- Upper shell of a two-handed infrared keypad for a toy. Datum: middle of the keypad at the seam; z points up to the keys.
- 27 rubber keys rise to z = 8 from a mat whose sheet, 1.35 mm thick, lies on a board with its top at z = 3.2. There are 14 keys of 15 x 6.2 mm in rows at y = -3.5, -12.7 and -21.8; five-key clusters at x = ±36, y = 17; and three keys on the middle line.
- Mat and board have 2.4 mm holes at x = ±50, y = -3.5. This shell locates both. The board is 1.2 mm thick and reaches x = ±57 and y = -27 to 35.5, with a tab to y = 38 in the middle.
- Rear shell: thread-forming screws, 2.2 x 6.5 mm, come up through floors 1.5 mm thick at (±63, 38) and (±62, -37), with seats at z = -2. Posts press the board upward.
- A 3 mm indicator lamp at (0, 33.3); a 5 mm emitter looks out of the top edge at z = 0.
- The keypad may be 180 x 110 mm. It is dropped and gripped by children.
- 100,000 a year.

Everything that must line up with the keys is located from this shell, so pegs, key holes and lamp hole come from one mould. Two 2.2 mm pegs pass through mat and board, and short ribs fence the board's edge.

The shell is a shallow ABS tray, about 159 x 97 mm, with 1.8 mm walls and a 2.5 mm bevel round the top for the hands. The key panel is sunk to z = 6.2, so the keys, which rise 1.8 mm from the panel, stand only 1 mm above the rim at z = 7. Its underside lies at z = 4.4. The mat's sheet would reach 4.55, so it is squeezed by 0.15 mm and can't rattle.

Each key hole has 0.25 mm of clearance all round. Four bosses reach 2 mm below the seam to the screw seats in the rear shell. The seam cuts the emitter's 5.2 mm hole in half, so the emitter is laid in and needs no threading. A small hood carries that edge.

CAD program (build123d, mm):

```python
"""Keypad front."""

import math
from build123d import *

WALL = 1.8
DRAFT = 1.0
PIN_DRAFT = 0.6  # ribs, bosses and bores
FAR = 45  # well above the shell's top
PILOT_D = 1.75
CLEAR_D = 2.4
WELL_D = 4.7
BOSS_D = 4.4
WELL_WALL, WELL_FLOOR, SPIGOT = 1.1, 1.5, 0.8
BOARD_T = 1.2
KEYPAD = [(0, -38), (35, -38, 3), (45, -48, 3), (65, -48, 4), (80, -30.5, 5), (69, 15.5, 5), (76, 30, 5), (63.5, 48.5, 5), (38.5, 48.5, 5), (34, 46, 3), (0, 46)]
KEYPAD_PANEL = [(0, -29.5), (57, -29.5, 2), (65, -19, 3), (55.5, 31, 3), (52, 36.5, 3), (0, 36.5)]
KEYPAD_GROOVE, KEYPAD_DIMPLES, EMITTER_HOOD = (-65, 65, -32.4, -31.4), [(61, 38), (62.4, 34.6)], (7, 47.2, 4.4)
KEYPAD_SEAM = [(49, -55), (49, -44.4), (63.2, -44.4), (70, -36.6), (80, -45), (80, -55)]  # marks a cap on each lower corner
KEYPAD_FRONT = 7
PANEL_Z = 6.2
KEY_TOP = 8
MAT_T = 1.35
MAT_SQUEEZE = 0.15
KEY_PEGS, KEY_PEG_D = [(-50, -3.5), (50, -3.5)], 2.2  # they locate mat and board
KEY_CLUSTER = (36, 17)
KEY_ROWS = ((-3.5, (9.7, 36)), (-12.7, (27, 45)), (-21.8, (9, 27, 45)))
KEY_SIZE = (15, 6.2)
LAMP_AT, LAMP_D, EMITTER_D = (0, 33.3), 3, 5
KEYPAD_SCREWS = [(x * s, y) for x, y in ((63, 38), (62, -37)) for s in (-1, 1)]
KEYPAD_SEAT = -2


def point(axes, a, b, c):
    return Vector(*({axes[0]: a, axes[1]: b, axes[2]: c}[k] for k in "XYZ"))


def rise(length, angle=DRAFT):
    return abs(length) * math.tan(math.radians(angle))


def outline(axes, corners, w, inset=0):
    """A closed wire through corners (u, v) or (u, v, radius) at height w."""
    flat = [Vector(c[0], c[1]) for c in corners]
    hand = math.copysign(1, sum(a.cross(b).Z for a, b in zip(flat, flat[1:] + flat[:1])))
    spans = []
    for k, corner in enumerate(corners):
        come, go = (flat[k] - flat[k - 1]).normalized(), (flat[(k + 1) % len(flat)] - flat[k]).normalized()
        bend = math.atan2(come.cross(go).Z, come.dot(go))
        tip = flat[k] + Vector(0, 0, hand).cross(come + go) * (inset / (1 + come.dot(go)))
        radius = max(corner[2] - inset * math.copysign(1, bend * hand), 0.15) if len(corner) > 2 else 0
        back = radius * math.tan(abs(bend) / 2)
        spans.append([point(axes, p.X, p.Y, w) for p in (tip - come * back, tip + (go - come).normalized() * radius * (1 / math.cos(bend / 2) - 1), tip + go * back)])
    edges = []
    for span, following in zip(spans, spans[1:] + spans[:1]):
        if (span[0] - span[2]).length > 1e-6:
            edges.append(Edge.make_three_point_arc(*span))
        edges.append(Edge.make_line(span[2], following[0]))
    return Wire(edges)


def stack(axes, corners, *levels):
    """The outline carried through levels (w, inset): a drafted or bevelled block."""
    return Solid.make_loft([outline(axes, corners, w, inset) for w, inset in levels], ruled=True)


def block(axes, corners, w0, w1, inset=0, draft=DRAFT):
    """An outline at w0 that narrows toward w1; with a negative draft it widens."""
    return stack(axes, corners, (w0, inset), (w1, inset + rise(w1 - w0, draft)))


def bevelled(inset, side, face, size):
    """Levels (w, inset) of a drafted block that ends in a bevel of that size."""
    size = max(size - 0.6 * inset, 0.2)
    return (0, inset - rise(face)), (side * (face - inset - size), inset), (side * (face - inset), inset + size)


def rib(axes, corners, tip, root):
    """A rib that has its outline at the tip and thickens toward the root."""
    return block(axes, corners, tip, root, draft=-PIN_DRAFT)


def box(u0, u1, v0, v1, radius=0):
    return [(u, v, radius)[:3 if radius else 2] for u, v in ((u0, v0), (u1, v0), (u1, v1), (u0, v1))]


def both_sides(half):
    """A symmetric outline from its right half."""
    half = [c for c, near in zip(half, [half[1], *half[:-1]]) if c[0] or c[1] != near[1]]
    return [*half, *((-c[0], *c[1:]) for c in half[::-1] if c[0])]


def spun(axes, at, *profile):
    """A body of revolution through at = (u, v), from (radius, w) pairs."""
    points = [point(axes, at[0] + r, at[1], w) for r, w in ((0, profile[0][1]), *profile, (0, profile[-1][1]))]
    return Solid.revolve(Face(Wire.make_polygon(points)), 360, Axis(points[0], point(axes, 0, 0, 1)))


def rod(axes, at, d, w0, w1):
    return spun(axes, at, (d / 2, w0), (d / 2, w1))


def peg(axes, at, d, tip, root, draft=PIN_DRAFT):
    """A boss or core pin of diameter d at its tip."""
    return spun(axes, at, (d / 2, tip), (d / 2 + rise(root - tip, draft), root))


def pilot_boss(axes, at, side, seat=0, depth=9):
    """The boss that a screw bites in, and its pilot hole. It stands on the shell of that side and ends at w = seat."""
    return peg(axes, at, BOSS_D, seat, side * FAR), spun(axes, at, (CLEAR_D / 2, seat - side * 0.1), (PILOT_D / 2, seat + side * 0.5), (PILOT_D / 2 - rise(depth, PIN_DRAFT), seat + side * depth))


def screw_well(axes, at, side, seat=0, spigot=SPIGOT):
    """The tube in which a screw's head sinks, and its stepped hole. A lip at its tip centres the boss of the other shell."""
    floor, tip = seat + side * WELL_FLOOR, seat - side * spigot
    lip = [(BOSS_D / 2 + 0.3, tip - side * 0.1), (BOSS_D / 2 + 0.05, seat), (CLEAR_D / 2, seat)] if spigot else [(CLEAR_D / 2, seat - side * 0.1)]
    return peg(axes, at, WELL_D + 2 * WELL_WALL, tip, side * FAR), spun(axes, at, *lip, (CLEAR_D / 2, floor), (WELL_D / 2, floor), (WELL_D / 2 + rise(side * FAR - floor, PIN_DRAFT), side * FAR))


def screw_posts(axes, places, side, heads, seat=0, depth=9):
    """Bosses and holes for screws across a seam; their heads lie in the shell on side "heads"."""
    return zip(*(screw_well(axes, at, side, seat) if side == heads else pilot_boss(axes, at, side, seat, depth) for at in places))


MAT_Z = PANEL_Z - WALL - MAT_T + MAT_SQUEEZE
EMITTER_Z = 0


def key_outlines():
    """The 27 keys."""
    w, h = KEY_SIZE[0] / 2, KEY_SIZE[1] / 2
    keys = [box(s * x - w, s * x + w, y - h, y + h, 1) for y, xs in KEY_ROWS for x in xs for s in (-1, 1)]
    tall = [(4.5, 7.7), (13, 13.4), (13, 15.2), (-13, 15.2), (-13, 13.4), (-4.5, 7.7)]
    wide = [(8.4, -4), (15.6, -9.4), (18, -8.4), (18, 8.4), (15.6, 9.4), (8.4, 4)]
    for x in (-KEY_CLUSTER[0], KEY_CLUSTER[0]):
        cluster = [box(-5.6, 5.6, -4.9, 4.9), *([(u, s * v) for u, v in tall] for s in (1, -1)), *([(s * u, v) for u, v in wide] for s in (1, -1))]
        keys += [[(x + u, KEY_CLUSTER[1] + v, 0.8) for u, v in key] for key in cluster]
    middle = ([(10.5, 19), (13, 22), (10.5, 26.5)], [(0, 6), (11, 11), (10, 16)], [(7, -15.8), (10.5, -9.6)])  # demonstration, voice and stop
    return keys + [[(u, v, 0.8) for u, v in both_sides(key)] for key in middle]


def emitter_hood(inset, side):
    half, reach, high = EMITTER_HOOD
    return stack("XYZ", both_sides([(0, 41), (half + 2, 41), (half + 2, reach - 2), (half - 2, reach, 2), (0, reach)]), *bevelled(inset, side, high, 0.8))


def keypad_front_form(inset):
    body = stack("XYZ", both_sides(KEYPAD), *bevelled(inset, 1, KEYPAD_FRONT, 2.5)) + emitter_hood(inset, 1)
    return body - block("XYZ", both_sides(KEYPAD_PANEL), PANEL_Z - inset, KEYPAD_FRONT + 1, -inset / 2, -30)


def keypad_marks():
    """The groove under the keys, the dimples, and the seams of the corner caps."""
    floor = KEYPAD_FRONT - 0.4
    caps = [[(s * x, y) for x, y in KEYPAD_SEAM] for s in (1, -1)]
    seams = [block("XYZ", cap, 0.8, FAR, -0.3, 0) - block("XYZ", cap, 0, FAR, 0.3, 0) - keypad_front_form(0.4) for cap in caps]
    return [block("XYZ", box(*KEYPAD_GROOVE), floor, floor + 1, draft=-20), *(peg("XYZ", (s * x, y), 1.8, floor, floor + 1, 20) for x, y in KEYPAD_DIMPLES for s in (1, -1)), *seams]


def emitter_opening():
    return rod("XZY", (0, EMITTER_Z), EMITTER_D + 0.2, KEYPAD[-1][1] - 3, KEYPAD[-1][1] + 3)


with BuildPart() as front:
    add(keypad_front_form(0))
    add(keypad_front_form(WALL), mode=Mode.SUBTRACT)
    bosses, holes = screw_posts("XYZ", KEYPAD_SCREWS, 1, -1, KEYPAD_SEAT, 7.6)
    add([peg("XYZ", at, BOSS_D, KEYPAD_SEAT, KEYPAD_FRONT - 1) for at in KEYPAD_SCREWS])
    fence = [rib("XYZ", corners, MAT_Z - BOARD_T - 0.5, PANEL_Z - 0.5) for s in (1, -1) for corners in (box(s * 57.1, s * 58.3, -18, 4), box(s * 30, s * 45, -28.3, -27.1), box(s * 30, s * 45, 35.6, 36.8))]  # round the board
    add([*fence, *(spun("XYZ", at, (KEY_PEG_D / 2 - 0.3, MAT_Z - BOARD_T - 0.5), (KEY_PEG_D / 2, MAT_Z - BOARD_T), (KEY_PEG_D / 2 + 0.03, PANEL_Z - 1)) for at in KEY_PEGS)])
    add(keypad_marks(), mode=Mode.SUBTRACT)
    add([*holes, emitter_opening(), rod("XYZ", LAMP_AT, LAMP_D + 0.3, 0, FAR), *(block("XYZ", key, 3, KEY_TOP, -0.25, 0) for key in key_outlines())], mode=Mode.SUBTRACT)

result = front.part
```
